This is the top half of a six-armed toy aircraft's body, 50,000 a year. Heights count from the seam, x along each arm from the centre, in mm.

- Lower shell: half width 24.2 at x 56, 18.4 at 80, 11.8 at 134, then a round end of radius 17 about the rotor axis at 158. A groove runs 0.4 to 1.1 inside this outline, 1.1 deep.
- Screws, 1.4 x 6, rise at (92, 0) from a 3.1 seat at height 8.5, and at (137, ±5.6).
- A drive plate, top at 0.8, is clamped at (137, ±5.6) and (171.6, 0).
- Its 7 mm motor stands at x 146.3 up to 14.3, with leads looping to 17; it must not rise. A 5.6 tube at 158 passes through.
- Guard pegs, 3.2 across, enter at (161.7, ±8.7) down to 5.5 and (171.6, 0) down to 1.6. A 1.4 x 6 screw rises through the drive plate into the last one and draws it down.
- Blades sweep above 23.

Keep it light, let the motors' heat out, and expect falls.

Mass and falls decide the material: moulded PP with a 0.7 mm wall, light and tough. The mould opens straight, so vents, windows and bosses all face along the pull.

A tongue 1 mm high enters the lower shell's groove and tapers from 0.45 to 0.6 mm inside the outline, which leads it in.

Over each motor stands a hood 18.5 mm high. It clears the leads at 17 and stays over 4 mm under the blades. Two pins inside end 0.1 mm above the can and keep it from rising. A window in each side of the hood and three slots in each flank of the arm let warm air out. An open collar passes the shaft's tube.

The screw bosses are 2.8 mm across and cored, to limit sink marks in the thin skin. Those at x 137 end at 0.8 and clamp the drive plate; the guard's outer socket presses on its nose. The sockets are 3.3 mm for 3.2 mm pegs.

CAD program (CadQuery, mm):

```python
"""Upper shell."""

import math
import cadquery as cq

ARMS = 6
ARM_ANGLE = 360 / ARMS
ROTOR_R = 158
WALL = 0.7
DRAFT = 0.6  # on the pieces
PLAY = 0.1
LEAD = 0.3  # lead-in chamfers
POD_R = 17
NOTCH_R = 57.5
OUTLINE = [(56, 24.2), (66, 20.8), (80, 18.4), (102, 15.2), (122, 12.5), (134, 11.8), (144, 13.3)]  # along the arm, half width
BACK = [(0, 24.5, 15.5), (38, 24.5, 15.5), (55, 23, 13), (80, 19.3, 11.5), (112, 14.7, 10.5), (135, 11.5, 9.5), (150, 10.6, 11.5), (157, 10.5, 13), (176, 10.5, 13)]  # along the arm, height, width of the flank
FLANK = [(0, 0), (0.1, 0.4), (0.5, 1), (1, 1)]  # its curve above the seam
STATIONS = 36
CROWN_R, CROWN_FOOT, CROWN_EDGE, CROWN_TOP = 43, 24, 25, 29.5
VENT_X, VENT_Y, VENT_PITCH, VENT_L, VENT_W = 82.3, 13.4, 4.3, 5.6, 2.1
TONGUE_ROOT = 0.45
TONGUE_TIP = 0.6
TONGUE_BACK = 1
TONGUE_H = 1
SHELL_SCREW = (1.4, 6, 1.15, 1.6)
BOSS_D = 2.8
ARM_BOSS_X, ARM_BOSS_Z = 92, 8.5  # the lower post rises to a short boss that can be cored to the skin
NECK_BOSS = (-21, 5.6)  # from the rotor's axis
MODULE = 0.3
PINION_TEETH = 11
GEAR_TEETH = 67
MOTOR_X = -MODULE * (PINION_TEETH + GEAR_TEETH) / 2
MOTOR_D = 7
MOTOR_L = 20
MOTOR_Z = -5.7
MOTOR_STOP_D = 1.4
MOTOR_STOP_GAP = 0.1
DECK_T = 0.8
HOOD_TOP, HOOD_R, HOOD_FOOT, HOOD_FOOT_R, HOOD_LEAN, HOOD_FRONT = 18.5, 5.9, 7, 7.2, 1, -8
WINDOW_X, WINDOW_W, WINDOW_TOP = -12, 4.8, 15
COLLAR_R, COLLAR_TOP = 5.8, 12.5
YOKE_TOP = 12.6
SIDE_PEG = (3.7, 8.7)
MID_PEG_X = 13.6
PEG_D = 3.2
SIDE_PEG_Z = 5.5
MID_PEG_Z = 1.6
SLOPE = math.tan(math.radians(DRAFT))


def polar(r, angle, x=0):
    return x + r * math.cos(math.radians(angle)), r * math.sin(math.radians(angle))


def both(x, y):
    return [(x, -y), (x, y)]


def on_pod(*points):
    """The places on the +x arm of these points, which count from its rotor's axis."""
    return [(ROTOR_R + x, y) for x, y in points]


ARM_SCREWS = [(ARM_BOSS_X, 0)]
NECK_SCREWS = on_pod(*both(*NECK_BOSS))
GUARD_SCREWS = on_pod((MID_PEG_X, 0))


def peg(d, tip, root):
    """A round boss, d across at its tip, that widens toward its root."""
    wide = d / 2 + abs(root - tip) * SLOPE
    return cq.Workplane("XZ").polyline([(0, tip), (d / 2, tip), (wide, root), (0, root)]).close().revolve()


def bore(d, mouth, floor):
    """The room of a straight hole with a lead-in at its mouth."""
    way = math.copysign(1, floor - mouth)
    points = [(0, mouth), (d / 2 + LEAD, mouth), (d / 2, mouth + way * LEAD), (d / 2, floor), (0, floor)]
    return cq.Workplane("XZ").polyline(points).close().revolve()


def screw_boss(tip, root, floor):
    """A boss for a tapping screw, cored as far as floor."""
    return (
        peg(BOSS_D, tip, root)
        .cut(peg(SHELL_SCREW[2] - 2 * abs(floor - tip) * SLOPE, floor, tip))
        .cut(bore(SHELL_SCREW[2] - 0.2, tip, tip + math.copysign(LEAD + PLAY, root - tip)))
    )


def pad(length, width, tip, root, corner=0):
    """An oblong boss, of these sizes at its tip, that widens toward its root."""
    height = abs(root - tip)
    grow = height * SLOPE
    outline = cq.Sketch().rect(length + 2 * grow, width + 2 * grow)
    if corner:
        outline = outline.vertices().fillet(corner + grow).reset()
    foot = cq.Plane(origin=(0, 0, root), xDir=(1, 0, 0), normal=(0, 0, tip - root))
    return cq.Workplane(foot).placeSketch(outline).extrude(height, taper=DRAFT)


def eased(rows, x):
    """The sizes at x, on a smooth curve through the rows that never overshoots them."""
    k = max(i for i in range(len(rows) - 1) if rows[i][0] <= x)
    step, sizes = rows[k + 1][0] - rows[k][0], []
    t = (x - rows[k][0]) / step
    for c in range(1, len(rows[0])):
        rates = [0, *((b[c] - a[c]) / (b[0] - a[0]) for a, b in zip(rows, rows[1:])), 0]
        p, q = (2 * u * v / (u + v) if u * v > 0 else 0 for u, v in (rates[k:k + 2], rates[k + 1:k + 3]))
        sizes.append((1 + 2 * t) * (1 - t) ** 2 * rows[k][c] + t * t * (3 - 2 * t) * rows[k + 1][c] + step * t * (1 - t) * ((1 - t) * p - t * q))
    return sizes


def stations():
    """Points along half an arm's outline, from the notch to the tip, each with the way inward."""
    points = [polar(NOTCH_R, ARM_ANGLE / 2), *OUTLINE, *(polar(POD_R, angle, ROTOR_R) for angle in (105, 80, 55, 28, 0))]
    outline = cq.Edge.makeSpline([cq.Vector(*p) for p in points], tangents=[cq.Vector(*polar(1, -ARM_ANGLE)), cq.Vector(0, -1)], scale=False)
    return [(outline.positionAt(k / STATIONS), outline.tangentAt(k / STATIONS).cross(cq.Vector(0, 0, 1))) for k in range(STATIONS + 1)]


def to_axis(edge):
    """The line from an edge's end at the notch to the body's axis."""
    end = min(edge.Vertices(), key=lambda vertex: vertex.X)
    return cq.Edge.makeLine(cq.Vector(end.X, end.Y, end.Z), cq.Vector(0, 0, end.Z))


def level_face(edge):
    """The flat face between half an arm's outline, its mirror image and the body's axis."""
    half = [edge, to_axis(edge)]
    return cq.Face.makeFromWires(cq.Wire.assembleEdges([*half, *(line.mirror("XZ") for line in half)]))


def sector(flank, *faces):
    """One arm with its sixth of the middle, from one flank and the faces above and below it."""
    notch = min(flank.Edges(), key=lambda edge: edge.Center().x)
    ends = [cq.Vector(vertex.X, vertex.Y, vertex.Z) for vertex in notch.Vertices()]
    lines = cq.Wire.makePolygon([ends[0], *(cq.Vector(0, 0, end.z) for end in ends), ends[1]]).Edges()
    side = cq.Face.makeFromWires(cq.Wire.assembleEdges([notch, *lines]))
    shell = cq.Shell.makeShell([flank, flank.mirror("XZ"), side, side.mirror("XZ"), *faces])
    return cq.Workplane(obj=cq.Solid.makeSolid(shell))


def six(arm):
    """The whole of which this is one arm."""
    first = arm.val()
    others = [first.rotate(cq.Vector(0, 0, 0), cq.Vector(0, 0, 1), ARM_ANGLE * k) for k in range(1, ARMS)]
    return cq.Workplane(obj=first.fuse(*others, glue=True).clean())


def seam_body(*levels):
    """A ruled body between two copies of an arm's outline, each given as its height and its distance inward."""
    edges = [cq.Edge.makeSpline([foot + inward * inset + cq.Vector(0, 0, z) for foot, inward in stations()]) for z, inset in levels]
    return sector(cq.Face.makeRuledSurface(*edges), *map(level_face, edges))


def arm_body(wall=0):
    """An arm above the seam: its flank is a loft along the outline. With a wall, the room inside it."""
    z = cq.Vector(0, 0, 1)
    sections = []
    for foot, inward in stations():
        width = eased(BACK, foot.x)[1]
        height = eased(BACK, (foot + inward * width).x)[0]
        poles = [cq.Vector(s * width, h * height) for s, h in FLANK]
        if wall:
            a, b, c = ((q - p).normalized().cross(z) for p, q in zip(poles, poles[1:]))
            poles = [p + (u + v) * (wall / (1 + u.dot(v))) for p, (u, v) in zip(poles, ((a, a), (a, b), (b, c), (c, c)))]
            poles[0] = poles[0] - (poles[1] - poles[0]) * ((poles[0].y + 0.5) / (poles[1].y - poles[0].y))
        curve = cq.Edge.makeBezier([foot + inward * p.x + z * p.y for p in poles])
        sections.append(cq.Wire.assembleEdges([curve]))
    flank = next(face for face in cq.Solid.makeLoft(sections).Faces() if face.geomType() == "BSPLINE")
    longest = sorted(flank.Edges(), key=lambda edge: edge.Length())[-2:]
    rim, shoulder = sorted(longest, key=lambda edge: edge.Center().z)
    back = cq.Face.makeRuledSurface(shoulder, shoulder.mirror("XZ"))
    end = min(shoulder.Vertices(), key=lambda vertex: vertex.X)
    corners = [cq.Vector(end.X, end.Y, end.Z), cq.Vector(end.X, -end.Y, end.Z), cq.Vector(0, 0, end.Z)]
    middle = cq.Face.makeFromWires(cq.Wire.makePolygon(corners, close=True))
    return sector(flank, back, middle, level_face(rim))


def crown(wall=0):
    """The dome in the middle of the back, whose foot ends in the skin; with a wall, the room under it."""
    r, edge, foot, top = CROWN_R - wall, CROWN_EDGE - wall, CROWN_FOOT - 2 * wall, CROWN_TOP - wall
    dome_r = (r**2 + (top - edge) ** 2) / (2 * (top - edge))
    half = math.asin(r / dome_r) / 2
    return (
        cq.Workplane("XZ")
        .moveTo(0, top)
        .lineTo(0, foot)
        .lineTo(r + (edge - foot) / 4, foot)
        .lineTo(r, edge)
        .threePointArc((dome_r * math.sin(half), top - dome_r * (1 - math.cos(half))), (0, top))
        .close()
        .revolve()
    )


def hood(wall=0):
    """The hood over a motor and the collar round the rotor shaft; with a wall, the room inside them, open toward the shaft."""
    sections = []
    for z, x, r, front in ((HOOD_FOOT, MOTOR_X - HOOD_LEAN, HOOD_FOOT_R, HOOD_FRONT + 0.3), (HOOD_TOP - wall - 0.4, MOTOR_X, HOOD_R, HOOD_FRONT), (HOOD_TOP - wall, MOTOR_X, HOOD_R - 0.4, HOOD_FRONT - 0.1)):
        sections.append(
            cq.Workplane("XY", origin=(0, 0, z))
            .moveTo(x, r - wall)
            .threePointArc((x - r + wall, 0), (x, wall - r))
            .lineTo(front + wall, wall - r)
            .lineTo(front + wall, r - wall)
            .close()
            .val()
        )
    body = cq.Workplane(obj=cq.Solid.makeLoft(sections, True))
    sections = []
    for z, r in ((HOOD_FOOT + 0.5, COLLAR_R - wall + 0.2), (COLLAR_TOP + wall, COLLAR_R - wall)):
        sections.append(
            cq.Workplane("XY", origin=(0, 0, z))
            .moveTo(0, r)
            .threePointArc((r, 0), (0, -r))
            .lineTo(HOOD_FRONT - 1, -r - 0.3)
            .lineTo(HOOD_FRONT - 1, r + 0.3)
            .close()
            .val()
        )
    body = body.union(cq.Workplane(obj=cq.Solid.makeLoft(sections, True)))
    if wall:
        body = body.union(pad(WINDOW_W, 2 * HOOD_FOOT_R, WINDOW_TOP, HOOD_FOOT - 1).translate((WINDOW_X, 0, 0)))
    return body


def tongue():
    """The outside of the upper shell's tongue, tapered to lead it in"""
    return seam_body((0, TONGUE_ROOT), (-TONGUE_H, TONGUE_TIP))


def cut_at(body, tool, places):
    """The body less a copy of the tool at each of these places."""
    for x, y in places:
        body = body.cut(tool.translate((x, y, 0)))
    return body


def upper_outside():
    """One arm of the upper shell, solid."""
    outside = arm_body().union(tongue()).union(hood().translate((ROTOR_R, 0, 0)))
    # sockets for the guard's pegs
    outside = cut_at(outside, peg(PEG_D + PLAY, SIDE_PEG_Z, YOKE_TOP), on_pod(*both(*SIDE_PEG)))
    return cut_at(outside, peg(PEG_D + PLAY, MID_PEG_Z, YOKE_TOP), GUARD_SCREWS)


def upper_inside():
    """The room in that arm, with its openings and less its bosses"""
    socket_d = PEG_D + PLAY + 2 * WALL
    guard_socket = (
        peg(socket_d, DECK_T, YOKE_TOP)
        .union(pad(2, socket_d - 2, DECK_T, YOKE_TOP).translate((socket_d / 2, 0, 0)))  # joined to the pod's wall
        .cut(cq.Workplane("XY").circle(SHELL_SCREW[3] / 2).extrude(MID_PEG_Z))
    )
    inside = (
        arm_body(WALL)
        .union(cq.Workplane("XY").box(3 * ROTOR_R, ROTOR_R, TONGUE_H).translate((0, 0, -LEAD - TONGUE_H / 2)))
        .intersect(seam_body((CROWN_TOP, TONGUE_BACK), (-2 * TONGUE_H, TONGUE_BACK)))
        .union(hood(WALL).translate((ROTOR_R, 0, 0)))
    )
    inside = cut_at(inside, screw_boss(ARM_BOSS_Z, HOOD_TOP, HOOD_TOP), ARM_SCREWS)
    inside = cut_at(inside, screw_boss(DECK_T, YOKE_TOP, YOKE_TOP), NECK_SCREWS)
    # pins that keep the motor from rising
    motor_stop = peg(MOTOR_STOP_D, MOTOR_Z + MOTOR_L + MOTOR_STOP_GAP, HOOD_TOP)
    inside = cut_at(inside, motor_stop, on_pod(*both(MOTOR_X, MOTOR_D / 2 - 0.3)))
    inside = cut_at(inside, peg(socket_d, SIDE_PEG_Z - WALL, YOKE_TOP), on_pod(*both(*SIDE_PEG)))
    inside = cut_at(inside, guard_socket, GUARD_SCREWS)
    vent = pad(VENT_W, VENT_L, HOOD_TOP, 0.5, VENT_W / 2 - 0.15)
    for k in (-1, 0, 1):
        for x, y in both(VENT_X + k * VENT_PITCH, VENT_Y - k * 0.3):
            inside = inside.union(vent.translate((x, y, 0)))
    return inside


arm = upper_outside().cut(upper_inside())
result = six(arm).union(crown()).cut(crown(WALL))
```
